Design the seat for a satellite receiver on the tail deck of a drone. The antenna must lie flat with a free view of the sky.

Datum: centre of the seat on the deck's upper face, y to the tail.
- Receiver board: 50 × 50 × 1.6 mm, corner radius 2.5 mm, with a 45 mm square antenna on top.
- A metal can, 30 × 30 × 3 mm, sits centrally under the board.
- Two leads, 4 and 2 mm thick, leave side by side from under the board toward -y.
- The deck is 4 mm thick and has four 2.5 mm holes on a 43 mm square. A driver reaches them from below.
- Strap slots start at x = ±44; screw heads start at y = +33.
- The unit weighs 45 g, so 0.9 N in a 2 g pull-up.
- Outdoors, in sunlight and dew.
- 300 a year.

At 300 a year, a tray with a stepped pocket and a covered lead channel isn't worth a mould. Powder-printed PA12 forms the channel's roof without supports and takes tapping screws.

The tray is 54 mm square and 8 mm high. The board drops into a 50.6 mm pocket, 2 mm deep, and rests on its tape 6.2 mm above the deck, with walls of 1.7 mm round it. Below it a cross-shaped recess goes down to a 2 mm floor, which leaves 1.2 mm under the can.

The cross leaves the four corners solid. They carry the board and hold 1.7 mm pilot holes, 6 mm deep, on the 43 mm square. A 2.2 × 9.5 mm tapping screw through the 4 mm deck bites 5.5 mm and stops short of the board. Double-sided tape, 0.2 mm thick, on the four corners keeps the board from lifting out of its open pocket.

The leads leave through a channel 10 mm wide and 4.4 mm high, in a spout that reaches 35 mm forward of the centre. Its roof keeps them from lifting.

CAD program (CadQuery, mm):

```python
"""GPS holder."""

import cadquery as cq

GPS_HOLDER = (54, 8)
GPS_BOARD = 50
GPS_SEAT = 6
GPS_SCREWS = 43
GPS_PILOT = 1.7


def rounded_block(length, width, height, radius, y=0, z=0):
    return (
        cq.Workplane("XY", origin=(0, y, z))
        .rect(length, width)
        .extrude(height)
        .edges("|Z")
        .fillet(radius)
    )


size, height = GPS_HOLDER
holder = (
    rounded_block(size, size, height, 4)
    .union(rounded_block(16, 12, height, 2, y=-size / 2 - 2))  # the lead's spout
    .union(rounded_block(size - 2, 10, 2, 2, y=-size / 2 - 3))
    .cut(rounded_block(GPS_BOARD + 0.6, GPS_BOARD + 0.6, height, 2.5, z=GPS_SEAT))
)

# room for the receiver's can
can = rounded_block(44, 34, height, 3, z=2).union(rounded_block(34, 44, height, 3, z=2))
holder = holder.cut(can)

lead = cq.Workplane("XY", origin=(0, -size / 2 - 2, 2)).rect(10, 20).extrude(4.4)
holder = holder.cut(lead)

pilots = (
    cq.Workplane("XY")
    .rarray(GPS_SCREWS, GPS_SCREWS, 2, 2)
    .circle(GPS_PILOT / 2)
    .extrude(GPS_SEAT)
)
holder = holder.cut(pilots)

result = holder
```
